Backbone of a 67 g toy quadcopter; 100,000 a year. Millimetres; z from the floor, origin amid the rotors, nose toward -y.

- Motors: four, 8 x 16, upright at (0, ±58) and (±54, 0), front faces at z 29.2. Thrust 0.3 N up, heat 2.2 W each. Two 0.8 leads leave each rear end for the board. Motors must be replaceable.
- Foam body: rests at z 21; 68 ducts round the motors. Toward the rear and side motors it is notched 4.3 wide, up to z 24.4. Screw anchors, 3.4 across, end at z 19 at (±22.5, ±24.5).
- Board: underside z 24.6; screws at (10.8, -11), (-12.4, -11.6), (-13, 15.8). Its battery header, 15.4 x 3.6 at (0, -15.6), reaches z 18.15, and its key z 13.75; its switch lever passes down at (14.5, -13.8). It is 0.8 thick, and two 1.4 holes at (-15.4, -16.2) and (9.6, 17) locate it. Its two lamps have 3.8 flanges, with their backs at (±10.6, -22.6) and z 27.7; they shine forward through 4 mm notches in the foam, which must be shut against the front rotor's wash.
- Battery: 24 x 48 x 11.8, centred at y 4.5, pushed up to z 18.15. Its latches hook over edges at x ±14.5, y 9.8, z 19. It must not strike the floor.

One PP moulding holds all four motor axes, and PP bends in a hard landing where a stiffer plastic may crack. A tray with a 0.85 mm floor carries the board on bosses; below it, walls guide the battery with 0.2 mm of play a side.

The arms are 3.9 mm wide and cored from below. A 1.9 mm channel on top takes both leads side by side. The side and rear arms rise to z 24.2, inside the foam's notches, and run on over the battery as ribs. The header bars the front arm's way, so two 0.9 mm braces tie it to the bay.

Thrust lifts the motors, so each can is pressed into a 7.9 mm collar and held under a barb on one of three fingers. The collar is only 3.2 mm high, which leaves the can open to cooling air. The open foot lets a rod push a worn motor out. The feet under the motors stand on the floor. When a hard landing bends the arms, skids on them, 0.5 mm below the battery, meet the floor before it does; 0.25 mm of that is left once the battery has dropped onto its latches.

CAD program (build123d, mm):

```python
"""Frame."""

import functools
import math
from build123d import *

DRAFT = 1  # degrees, on moulded walls
LEAST_DRAFT = 0.6  # in slits and on slender pins
SHUT_OFF = 2.2  # degrees, where steel slides onto steel
LEAD_IN = 0.3
STANDING = (Align.CENTER, Align.CENTER, Align.MIN)
UP, DOWN = (0, 0, 1), (0, 0, -1)
WING_ROTOR_X = 54
KEEL_ROTOR_Y = 58  # the rear one mirrors the front one
ARMS = {"front": (-90, KEEL_ROTOR_Y), "rear": (90, KEEL_ROTOR_Y), "right": (0, WING_ROTOR_X), "left": (180, WING_ROTOR_X)}  # heading, reach
ROTORS = {"front": (0, -KEEL_ROTOR_Y), "rear": (0, KEEL_ROTOR_Y), "right": (WING_ROTOR_X, 0), "left": (-WING_ROTOR_X, 0)}
DUCT_R = 34
SEAT_Z = 21  # the belly's underside over the frame
MOTOR_D, MOTOR_L = 8, 16
MOTOR_Z = 29.2  # its front face, level with the tops of the pod's two plain fingers
MOTOR_SEAT_Z = MOTOR_Z - MOTOR_L
FLOOR_Z = 19
WALL = 0.85
ARM_W, CHANNEL_W, ARM_LOW_Z = 3.9, 1.9, 14.5
RIB_TOP_Z = 24.2
RIBBED = ("rear", "right", "left")
BRACE = [(1.5, -33), (12, -19.9)]  # the header bars the front arm's way, so two braces tie it to the corners of the bay
BRACE_T = 0.9
GUSSET_Z, GUSSET_L = 8.4, 13  # the floor of the slit for the leads, and where the gusset meets the arm
CHANNEL_END = 10.5  # the channel's floor stops this short of the motor's axis
TRAY_DUCT_GAP = 0.6
LUG_R = 4.2
VENTS = [(6.6, -7.4, 6, 7.6), (6.9, 9.4, 6.6, 11.6)]  # x, y, width, length on the right side
BOSS_D, POST_D, PIN_D = 3.2, 2.4, 1.2
POD_R, POD_COLLAR_Z, POD_LAND = 5.2, 22.2, 1.5
POD_GRIP_D, POD_BORE_D = MOTOR_D - 0.1, MOTOR_D + 0.05  # press fit for the 8 mm motor can at its foot and in the collar, and play above it
BARREL_R, BARREL_BORE_R = 3.7, 2.55  # at its top, on which the can stands; a 3 mm rod pushes a worn motor out through it
BARREL_BAND_H, BARREL_BAND_STEP = 2, 0.15  # the band round its foot
POD_LEG = [(0, 1.1, 4.3, 6.4, 2.55), (FLOOR_Z, 0.9, 5.05, 7.2, 2.65), (FLOOR_Z + WALL, 0.95, 4.95, 7.15, 2.6)]  # z; x and half width at the window, and at the tip
POD_LEG_CORE, POD_LEG_SLOT_W = [(1.85, 3.3), (7, 1.5)], 3.6  # x, half width; the slot opens it outward
POD_HEEL_X = 7.4  # the rib on the inner side of the foot
POD_FINGER_W, POD_FINGER_ANGLE, POD_FINGER_TAPER = 3.4, 120, 3  # three fingers stand on the collar
POD_BARB, POD_BARB_Z, POD_EAR_H = 0.6, MOTOR_Z + 0.2, 2  # the outer finger snaps over the can's front face; a nail bends it back by its ear
POD_GROOVE_W, POD_GROOVE_X, POD_GROOVE_R = 2, 1.4, 4.2  # under the barb; it widens downward into the leg
BAY_PLAY, BAY_LOW_Z = 0.2, 12.7  # its walls line the battery up before the header's blades reach it
BAY_GAP_Y = (2.1, 19.5)  # the side walls are open here, for the battery's latches and two fingertips
BAY_FLARE = 2  # the lead-in of the skids
SKID_PROUD, SKID_FOOT, SKID_L = 0.5, 2.4, 8.5  # each arm ends in a skid, which meets the floor before the battery does
GUIDE_X, GUIDE_OUT, GUIDE_LOW_Z = 7, 2.2, 10  # two guides on each end wall
ANCHORS = [(x, y) for x in (22.5, -22.5) for y in (-24.5, 24.5)]
ANCHOR_NOSE_D = 3.4
ANCHOR_SEAT_H = 0.8
SCREW_PILOT_D, SCREW_CLEAR_D = 1.1, 1.7
BOARD_Z, BOARD_T = 24.6, 0.8
BOARD_SCREWS = [(10.8, -11), (-12.4, -11.6), (-13, 15.8)]
BOARD_PINS = [(-15.4, -16.2), (9.6, 17)]
HEADER_Y = -15.6
HEADER_BODY = (15.4, 3.6, BOARD_Z - FLOOR_Z + WALL)
SWITCH_AT = (14.5, -13.8)
SWITCH_LEVER = (1.5, 2, 7)
SWITCH_TRAVEL = 2
LAMP_X, LAMP_Y, LAMP_Z = 10.6, -22.6, BOARD_Z + 3.1  # back of its flange
LAMP_L = 5.2
LAMP_FLANGE_D = 3.8
LAMP_NOTCH_W = 4  # the lamp's flange and a cradle on the frame shut it against the front rotor's wash
CASE_W = 24
CASE_L = 48
CASE_H = 11.8
CASE_CORNER_R = 2
CASE_Y = 4.5
CASE_Z = FLOOR_Z - WALL - CASE_H
LATCH_Y = 9.8
LATCH_W = 9
LATCH_ROOT = 1.2
LATCH_GAP = 1
LATCH_T = 1.2
LATCH_LEAN = 1
BARB_PLAY = 0.1
BARB_ROOM = 0.25  # under the barb, with the battery pushed home
BARB_Z = CASE_H + WALL + BARB_ROOM


def both_sides(half):
    """A closed outline from its right half."""
    return [*half, *[(-x, y) for x, y in reversed(half)]]


def lean(height, angle=DRAFT):
    """How far a wall with that draft moves over its height."""
    return height * math.tan(math.radians(angle))


def on_arm(name, reach, z=0):
    """A place on an arm's line, with x pointing out along the arm."""
    return Rot(0, 0, ARMS[name][0]) * Pos(reach, 0, z)


def bay_plan(grow=0):
    with BuildSketch() as plan:
        with Locations((0, CASE_Y)):
            RectangleRounded(CASE_W + 2 * (BAY_PLAY + grow), CASE_L + 2 * (BAY_PLAY + grow), CASE_CORNER_R + grow)
    return plan.sketch


def tray_plan(inset=0):
    with BuildSketch() as plan:
        x, y = ANCHORS[1]
        RectangleRounded(2 * (x + LUG_R - inset), 2 * (y + LUG_R - inset), LUG_R - inset)
        with Locations(*ROTORS.values()):
            Circle(DUCT_R + TRAY_DUCT_GAP + inset, mode=Mode.SUBTRACT)
    return plan.sketch


BAY_REACH = {"front": CASE_L / 2 - CASE_Y, "rear": CASE_L / 2 + CASE_Y, "right": CASE_W / 2, "left": CASE_W / 2}


def arm_span(name):
    """From a motor's axis to the inside of the battery bay."""
    return ARMS[name][1] - BAY_REACH[name] - BAY_PLAY


def arm(name):
    """From a pod on the origin toward -x: heel, gusset, beam and skid, and the rib that carries the beam on over the battery."""
    bay, skid_z, foot_z = -arm_span(name), CASE_Z - SKID_PROUD, GUSSET_Z - WALL
    under = [
        (-BARREL_BORE_R, foot_z), (-POD_HEEL_X, foot_z), (-POD_HEEL_X - 0.1, GUSSET_Z + 0.6), (-GUSSET_L, ARM_LOW_Z), (bay + SKID_L, ARM_LOW_Z - 1),
        (bay + BAY_FLARE + SKID_FOOT, skid_z), (bay + BAY_FLARE, skid_z), (bay - 0.1, BAY_LOW_Z + 1), (bay - 0.1, FLOOR_Z),
    ]
    end = -ARMS[name][1] - ARM_W / 2
    over = [(end, FLOOR_Z), (end + lean(RIB_TOP_Z - FLOOR_Z), RIB_TOP_Z), (bay + SKID_L / 2, RIB_TOP_Z)] if name in RIBBED else [(bay, SEAT_Z)]
    with BuildPart() as beam:
        for amount, way in ((RIB_TOP_Z - FLOOR_Z, UP), (FLOOR_Z - skid_z, DOWN)):
            with BuildSketch(Plane.XY.offset(FLOOR_Z)):
                Rectangle(1 - end, ARM_W, align=(Align.MAX, Align.CENTER))
            extrude(amount=amount, dir=way, taper=LEAST_DRAFT)
        with BuildSketch(Plane.XZ):
            Polygon(*under, *over, (-GUSSET_L, SEAT_Z), (-BARREL_BORE_R, SEAT_Z), align=None)
        extrude(amount=ARM_W, both=True, mode=Mode.INTERSECT)
        with BuildSketch(Plane.XY.offset(foot_z)):
            with Locations((-POD_HEEL_X, 0)):
                Rectangle(POD_HEEL_X - BARREL_BORE_R, WALL + 0.1, align=(Align.MIN, Align.CENTER))
        extrude(amount=foot_z, dir=DOWN, taper=LEAST_DRAFT)
    return beam.part


def arm_hollow(name):
    """It cores an arm from below, and leaves a web behind the slit and another across the skid."""
    bay, web = -arm_span(name), BAY_FLARE + SKID_FOOT / 2
    with BuildPart() as hollow:
        with BuildSketch(Plane.XY.offset(FLOOR_Z - WALL)):
            for start, end in ((bay, bay + web - 0.5), (bay + web + 0.5, -CHANNEL_END - WALL)):
                with Locations((start, 0)):
                    Rectangle(end - start, CHANNEL_W, align=(Align.MIN, Align.CENTER))
        extrude(amount=FLOOR_Z - CASE_Z + SKID_PROUD, dir=DOWN, taper=-LEAST_DRAFT)
        with BuildSketch(Plane.XZ):  # the bay's wall runs through
            back = bay + WALL + 0.15
            Polygon((bay - 1, BAY_LOW_Z), (back, BAY_LOW_Z), (back + lean(FLOOR_Z - BAY_LOW_Z), FLOOR_Z), (bay - 1, FLOOR_Z), align=None)
        extrude(amount=ARM_W, both=True, mode=Mode.SUBTRACT)
    return hollow.part


def braces():
    start, end = (Vector(point) for point in BRACE)
    with BuildPart() as pair:
        for amount, way in ((SEAT_Z - FLOOR_Z, UP), (FLOOR_Z - ARM_LOW_Z + 1, DOWN)):
            with BuildSketch(Plane.XY.offset(FLOOR_Z)):
                with Locations((start + end) / 2):
                    Rectangle((end - start).length, BRACE_T, rotation=Vector(1, 0).get_angle(end - start))
            extrude(amount=amount, dir=way, taper=LEAST_DRAFT)
        mirror(about=Plane.YZ)
    return pair.part


def bay_guide():
    """A rib on the outside of an end wall, whose foot slopes into the bay; y = 0 is the wall's inner face."""
    with BuildPart() as guide:
        with BuildSketch(Plane.XY.offset(FLOOR_Z)):
            Rectangle(WALL + 0.05, GUIDE_OUT, align=(Align.CENTER, Align.MIN))
        extrude(amount=FLOOR_Z - GUIDE_LOW_Z, dir=DOWN, taper=LEAST_DRAFT)
        with BuildSketch(Plane.YZ):
            Polygon((0, BAY_LOW_Z + 1), (GUIDE_OUT - WALL, GUIDE_LOW_Z), (0, GUIDE_LOW_Z), align=None)
        extrude(amount=WALL, both=True, mode=Mode.SUBTRACT)
    return guide.part


def bay_room():
    """The battery's room, with a chamfer round its mouth."""
    depth = FLOOR_Z - WALL - BAY_LOW_Z
    with BuildPart() as room:
        extrude(Pos(0, 0, FLOOR_Z - WALL) * bay_plan(), amount=depth, dir=DOWN, taper=-LEAST_DRAFT)
        extrude(Pos(0, 0, BAY_LOW_Z) * bay_plan(LEAD_IN), amount=0.8, dir=UP, taper=25)
    return room.part


def pod():
    """Barrel, leg, collar and fingers on the motor's axis, before they are bored."""
    with BuildPart() as body:
        for angle, top in ((0, MOTOR_Z + POD_EAR_H), (POD_FINGER_ANGLE, MOTOR_Z), (-POD_FINGER_ANGLE, MOTOR_Z)):
            with BuildSketch(Plane.XY.offset(POD_COLLAR_Z)):
                Rectangle(POD_R + 1, POD_FINGER_W, rotation=angle, align=(Align.MIN, Align.CENTER))
            extrude(amount=top - POD_COLLAR_Z, taper=POD_FINGER_TAPER)
        Cylinder(POD_R, POD_COLLAR_Z, align=STANDING)
        with Locations((0, 0, FLOOR_Z)):
            height = MOTOR_Z + POD_EAR_H - FLOOR_Z
            Cone(POD_R, POD_R - lean(height), height, align=STANDING, mode=Mode.INTERSECT)
        with BuildSketch(Plane.XZ):
            foot, band = (BARREL_R - lean(MOTOR_SEAT_Z - z, LEAST_DRAFT) for z in (0, BARREL_BAND_H))
            Polygon((0, 0), (foot - BARREL_BAND_STEP, 0), (band - BARREL_BAND_STEP, BARREL_BAND_H), (band, BARREL_BAND_H), (BARREL_R, MOTOR_SEAT_Z), (0, MOTOR_SEAT_Z), align=None)
        revolve(axis=Axis.Z)
        for z, window_x, window_w, tip_x, tip_w in POD_LEG:
            with BuildSketch(Plane.XY.offset(z)):
                Polygon((window_x, -window_w), (tip_x, -tip_w), (tip_x, tip_w), (window_x, window_w), align=None)
        loft(ruled=True)
    return body.part


def pod_bore():
    """The motor's seat: a straight land in the collar, which springs open over its pin, and lead-ins there and at the fingers' tips."""
    grip, r, top = POD_GRIP_D / 2, POD_BORE_D / 2, MOTOR_Z + POD_EAR_H
    mouth = r + lean(MOTOR_Z - POD_COLLAR_Z)
    with BuildPart() as bore:
        with BuildSketch(Plane.XZ):
            Polygon(
                (0, MOTOR_SEAT_Z), (grip, MOTOR_SEAT_Z), (grip + lean(FLOOR_Z - MOTOR_SEAT_Z, LEAST_DRAFT), FLOOR_Z), (grip, FLOOR_Z + LEAD_IN),
                (grip, FLOOR_Z + LEAD_IN + POD_LAND), (r, POD_COLLAR_Z), (mouth, MOTOR_Z), (POD_GROOVE_R, top), (0, top), align=None,
            )
        revolve(axis=Axis.Z)
    return bore.part


def pod_barb():
    """The can pushes it aside on its way in."""
    tip, back, top = MOTOR_D / 2 - POD_BARB, POD_GROOVE_R + LEAD_IN, MOTOR_Z + POD_EAR_H
    with BuildPart() as barb:
        with BuildSketch(Plane.XZ):
            Polygon((tip, POD_BARB_Z), (back, POD_BARB_Z), (back, top), (POD_GROOVE_R + 0.05, top), (tip + 0.01, POD_BARB_Z + LEAD_IN), align=None)
        revolve(axis=Axis.Z)
        with BuildSketch(Plane.XY.offset(POD_BARB_Z)):
            Rectangle(POD_R, POD_GROOVE_W - 0.1, align=(Align.MIN, Align.CENTER))
        extrude(amount=POD_EAR_H, taper=DRAFT, mode=Mode.INTERSECT)
    return barb.part


def pod_core():
    """The inside of the foot; it runs on up through the leg as a window, and inside the collar as a groove that ends under the barb."""
    with BuildPart() as core:
        with BuildSketch(Plane.XY.offset(POD_BARB_Z)):
            with Locations((POD_GROOVE_X, 0)):
                Rectangle(POD_HEEL_X, POD_GROOVE_W, align=(Align.MIN, Align.CENTER))
        extrude(amount=POD_BARB_Z - MOTOR_SEAT_Z, dir=DOWN, taper=-SHUT_OFF)
        with BuildSketch(Plane.XZ):
            outside = POD_HEEL_X + LEAD_IN
            Polygon((0, POD_BARB_Z), (0, 0), (outside, 0), (outside, FLOOR_Z), (POD_GROOVE_R + lean(POD_BARB_Z - FLOOR_Z, LEAST_DRAFT), FLOOR_Z), (POD_GROOVE_R, POD_BARB_Z), align=None)
        revolve(axis=Axis.Z, mode=Mode.INTERSECT)
        Cone(BARREL_BORE_R + lean(MOTOR_SEAT_Z, LEAST_DRAFT), BARREL_BORE_R, MOTOR_SEAT_Z, align=STANDING)
        with BuildSketch():
            section = Polygon(*[(x, -y) for x, y in POD_LEG_CORE], *reversed(POD_LEG_CORE), align=None)
        extrude(amount=MOTOR_SEAT_Z, dir=UP, taper=LEAST_DRAFT)
        with BuildSketch(Plane.XY.offset(MOTOR_SEAT_Z)):  # beside the can it shuts on the seat's pin
            add(section)
            offset(amount=-lean(MOTOR_SEAT_Z, LEAST_DRAFT), kind=Kind.INTERSECTION)
        extrude(amount=FLOOR_Z - MOTOR_SEAT_Z, dir=UP, taper=SHUT_OFF)
        with BuildSketch():
            with Locations((outside, 0)):
                Rectangle(outside - POD_GROOVE_R, POD_LEG_SLOT_W, align=(Align.MAX, Align.CENTER))
        extrude(amount=FLOOR_Z, dir=UP, taper=LEAST_DRAFT)
    return core.part


def lead_slit():
    """The way of the leads out of the pod and up into the arm's channel; under it the barrel is whole."""
    with BuildPart() as slit:
        with BuildSketch(Plane.XY.offset(FLOOR_Z)):
            Rectangle(CHANNEL_END, CHANNEL_W, align=(Align.MAX, Align.CENTER))
        extrude(amount=FLOOR_Z - GUSSET_Z, dir=DOWN, taper=LEAST_DRAFT)
    return slit.part


def lamp_cradle():
    """A lamp's flange lies on it; together they shut the notch in the foam."""
    with BuildPart() as cradle:
        with BuildSketch(Plane.XY.offset(FLOOR_Z)):
            with Locations((0, LAMP_Y - 0.5)):
                Rectangle(LAMP_FLANGE_D + 0.2, WALL + 0.05)
        extrude(amount=LAMP_Z - FLOOR_Z - 1.3, taper=LEAST_DRAFT)
        with Locations((0, LAMP_Y, LAMP_Z)):
            Cylinder(LAMP_NOTCH_W / 2, LAMP_L, rotation=(90, 0, 0), mode=Mode.SUBTRACT)
    return cradle.part


@functools.cache
def make_frame():
    pods = {name: on_arm(name, reach) for name, (_, reach) in ARMS.items()}
    catch_x = latch_x(BARB_Z) + BARB_PLAY
    with BuildPart() as frame:
        # tray and battery bay
        extrude(Pos(0, 0, FLOOR_Z - WALL) * tray_plan(), amount=SEAT_Z - FLOOR_Z + WALL, dir=UP)
        extrude(Pos(0, 0, FLOOR_Z) * bay_plan(WALL + 0.05), amount=FLOOR_Z - BAY_LOW_Z, dir=DOWN, taper=LEAST_DRAFT)
        extrude(Pos(0, 0, FLOOR_Z) * tray_plan(WALL), amount=5, dir=UP, mode=Mode.SUBTRACT)
        with BuildSketch(Plane.XY.offset(FLOOR_Z - WALL)):
            with Locations((0, sum(BAY_GAP_Y) / 2)):
                Rectangle(2 * CASE_W, BAY_GAP_Y[1] - BAY_GAP_Y[0])
        extrude(amount=FLOOR_Z - BAY_LOW_Z, dir=DOWN, taper=-LEAST_DRAFT, mode=Mode.SUBTRACT)
        with Locations((0, CASE_Y)), PolarLocations(0, 2), Locations(*both_sides([(GUIDE_X, CASE_L / 2 + BAY_PLAY)])):
            add(bay_guide())
        # arms and pods
        add([place * arm(name) for name, place in pods.items()])
        add(braces())
        add(bay_room(), mode=Mode.SUBTRACT)
        add([place * arm_hollow(name) for name, place in pods.items()], mode=Mode.SUBTRACT)
        for feature, mode in ((pod(), Mode.ADD), (pod_bore(), Mode.SUBTRACT), (pod_barb(), Mode.ADD), (pod_core(), Mode.SUBTRACT), (lead_slit(), Mode.SUBTRACT)):
            add([place * feature for place in pods.values()], mode=mode)
        # channels for the leads
        with BuildSketch(Plane.XY.offset(FLOOR_Z)):
            Rectangle(2 * WING_ROTOR_X, CHANNEL_W)
            with GridLocations(1, KEEL_ROTOR_Y + ARM_W / 2 + 1, 1, 2):
                Rectangle(CHANNEL_W, KEEL_ROTOR_Y - ARM_W / 2 - 1)
        extrude(amount=MOTOR_Z - FLOOR_Z + 1, taper=-LEAST_DRAFT, mode=Mode.SUBTRACT)
        # bosses, posts and pins for the board, and cradles for its lamps
        with BuildSketch(Plane.XY.offset(FLOOR_Z)):
            with Locations(*BOARD_SCREWS):
                Circle(BOSS_D / 2)
            with Locations(*BOARD_PINS):
                Circle(POST_D / 2)
        extrude(amount=BOARD_Z - FLOOR_Z, taper=DRAFT)
        with Locations(*[(x, y, BOARD_Z) for x, y in BOARD_PINS]):
            Cylinder(PIN_D / 2, BOARD_T, align=STANDING)
            with Locations((0, 0, BOARD_T)):
                Cone(PIN_D / 2, PIN_D / 2 - 0.2, 0.6, align=STANDING)
        with Locations(*[(x, y, BOARD_Z) for x, y in BOARD_SCREWS]):
            Hole(SCREW_PILOT_D / 2, BOARD_Z - FLOOR_Z)
        with Locations(*both_sides([(LAMP_X, 0)])):
            add(lamp_cradle())
        # seats for the anchors
        with BuildSketch(Plane.XY.offset(FLOOR_Z)):
            with Locations(*ANCHORS):
                Circle(LUG_R - WALL / 2)
                Circle(ANCHOR_NOSE_D / 2 + BAY_PLAY, mode=Mode.SUBTRACT)
        extrude(amount=ANCHOR_SEAT_H)
        # openings in the floor: screws, header, switch lever, the battery's latches, vents
        with BuildSketch(Plane.XY.offset(FLOOR_Z)):
            with Locations(*ANCHORS):
                Circle(SCREW_CLEAR_D / 2)
            with Locations((0, HEADER_Y)):
                RectangleRounded(HEADER_BODY[0] + 2 * BAY_PLAY, HEADER_BODY[1] + 2 * BAY_PLAY, LEAD_IN)
            with Locations(SWITCH_AT):
                RectangleRounded(SWITCH_LEVER[0] + 0.8, SWITCH_LEVER[1] + SWITCH_TRAVEL + 1, 0.5)
            with Locations(*both_sides([((CASE_W / 2 + catch_x) / 2, LATCH_Y)])):
                RectangleRounded(catch_x - CASE_W / 2, LATCH_W - 0.2, LEAD_IN)
            for x, y, width, length in VENTS:
                with Locations(*both_sides([(x, y)])):
                    RectangleRounded(width, length, 1.5)
        extrude(amount=WALL, dir=DOWN, mode=Mode.SUBTRACT)
    return frame.part


def latch_x(z):
    """The outer face of the right latch at that height."""
    return CASE_W / 2 + LATCH_GAP + LATCH_T + lean(z - LATCH_ROOT, LATCH_LEAN)


result = make_frame()
```
